Three air tanks on a floating robot share one filling point and one outlet. This manifold joins them at 207 bar; a burst disc opens at 260 bar. Datum: underside of the 5 mm deck it hangs from, z up, y along the row of pipes.
- Three pipe fittings seat level with the deck's top (z = 5) at y = -26, 0 and 26. Seats are 18 mm across.
- Deck screws: M5 at y = -44 and 44.
- Fill valve at the -y end, burst disc at the +y end.
- A gauge 36 mm across on the -x side at y = 26, clear of the deck.
- Outlet valve below, on the centre, seat at z = -36.
- A stay bolts to the face at x = 15: two M5 at y = -15 and 15, z = -10.
- All gas ports M10 x 1, for studs 7 mm long.
- Three a year.

I mill this from one piece of 316 stainless steel, since a welded manifold would add joints at 207 bar. The body is 30 x 100 x 36 mm. A rounded land, 18 x 70 mm and 5 mm high, brings the three pipe seats up through the deck.

A single 7 mm bore runs end to end at z = -20, and every port meets it. That height is set by the gauge: its 18 mm radius then clears the deck by 2 mm. The end threads take fill valve and disc directly, so the bore needs no plugs.

The thinnest wall under pressure is in the land, 4 mm beside an M10 thread. Treated as a thick tube, it sees about 49 MPa at 260 bar. Threads are 8.5 mm deep for the 7 mm studs. The block is passivated after machining.

The part in CadQuery (millimetres):

```python
"""Gas block. High pressure: three tanks from above, fill valve and burst disc at the ends, gauge behind, outlet below."""

import cadquery as cq

PITCH = {2.5: 0.45, 3: 0.5, 4: 0.7, 5: 0.8, 6: 1, 8: 1.25, 10: 1, 16: 1.5}  # M10 x 1 on gas ports
DECK_T = 5
GAS_BLOCK = (30, 100, 36)
GAS_PORT_Y = 26
GAS_SCREW_Y = 44
GAS_WAY_Z = -20
GAS_LAND, GAS_THREAD = (18, 70), 8.5  # the land brings the block's ports up through the deck
STAY_SCREW_Y = 15
STAY_SCREW_Z = -10


def drill(places, d, depth):
    return places.circle(d / 2).extrude(-depth)


def tap(places, m, depth):
    """A blind thread, drilled three pitches deeper."""
    return drill(places, m, depth).union(drill(places, round(m - PITCH[m], 2), depth + 3 * PITCH[m]))


w, long, h = GAS_BLOCK
land_w, land_long = GAS_LAND

tanks = cq.Workplane("XY", origin=(0, 0, DECK_T)).pushPoints([(0, y) for y in (-GAS_PORT_Y, 0, GAS_PORT_Y)])
screws = cq.Workplane("XY").pushPoints([(0, GAS_SCREW_Y), (0, -GAS_SCREW_Y)])
end = cq.Workplane("ZX", origin=(0, long / 2, GAS_WAY_Z))
other_end = cq.Workplane("XZ", origin=(0, -long / 2, GAS_WAY_Z))
gauge = cq.Workplane("ZY", origin=(-w / 2, GAS_PORT_Y, GAS_WAY_Z))
stays = cq.Workplane("YZ", origin=(w / 2, 0, STAY_SCREW_Z)).pushPoints([(j * STAY_SCREW_Y, 0) for j in (1, -1)])
outlet = cq.Workplane("YX", origin=(0, 0, -h))

block = (
    cq.Workplane("XY")
    .box(w, long, h)
    .translate((0, 0, -h / 2))
    .union(cq.Workplane("XY").slot2D(land_long, land_w, 90).extrude(DECK_T))
    .cut(drill(end, 7, long))
    .cut(tap(tanks, 10, GAS_THREAD))
    .cut(drill(tanks, 4.5, DECK_T - GAS_WAY_Z - 2))
    .cut(tap(screws, 5, 8))
    .cut(tap(end, 10, GAS_THREAD))
    .cut(tap(other_end, 10, GAS_THREAD))
    .cut(tap(gauge, 10, GAS_THREAD))
    .cut(drill(gauge, 10 - PITCH[10], w / 2))
    .cut(tap(stays, 5, 8.5))
    .cut(tap(outlet, 10, GAS_THREAD))
    .cut(drill(outlet, 4.5, h + GAS_WAY_Z - 2))
)

result = block
```
